A caulking gun carries its own spike for opening the foil of a new cartridge. It folds against the handle and swings out for use.

- Pivot: a fixed rivet with a 6.1 mm shoulder, 2.3 mm high between the handle's flat web and an 8.5 mm head.
- Room when folded: 88 mm from the pivot's centre to the handle's foot.
- Swing: about 60°, and it must stay where it is set, without a catch.
- Push on the point: up to 30 N, along the spike.
- The rivet is already in its final form in use, and wear must not loosen the spike.
- Damp sites.
- 200,000 a year.

Friction has to hold the spike at any angle, and go on doing so as it wears. Spring wire does this by itself: I bend an eye 6.0 mm inside, which the 6.1 mm shoulder springs open, so that it grips like a clip.

The wire is 2.2 mm, which leaves 0.1 mm under the rivet's head, so the head doesn't clamp it. The eye wraps 280° and its open side lets it spring. A short neck bend brings the shank back in line with the eye's centre, so a push on the point doesn't turn the spike.

From eye to point it is 83 mm, 5 mm short of the handle's foot. With the eye held firmly, the wire buckles at π² × 206,000 × 1.15 / (4 × 83²) = 85 N, nearly three times the push.

The ends are chamfered by 0.8 mm, which leaves a point 0.6 mm across. Zinc plating protects the wire, and baking after it guards against brittleness.

CAD program (CadQuery, mm):

```python
"""Piercer. The eye lies about the origin, the point toward -y."""

from math import cos, radians, sin
import cadquery as cq

PIERCER_L = 83
WIRE_D, EYE_R, EYE_ANGLE, NECK_ANGLE, POINT = 2.2, 4.1, 280, 60, 0.8

neck = (-EYE_R, -2 * EYE_R * sin(radians(NECK_ANGLE)))
eye_end = radians(180 + NECK_ANGLE - EYE_ANGLE)
path = (
    cq.Workplane("XY")
    .moveTo(0, -PIERCER_L)
    .lineTo(0, neck[1])
    .tangentArcPoint((neck[0] / 2, neck[1] / 2), relative=False)
    .tangentArcPoint((EYE_R * cos(eye_end), EYE_R * sin(eye_end)), relative=False)
)
piercer = (
    cq.Workplane("XZ", origin=(0, -PIERCER_L, 0))
    .circle(WIRE_D / 2)
    .sweep(path)
    .faces("%PLANE")
    .edges()
    .chamfer(POINT)
)

result = piercer
```
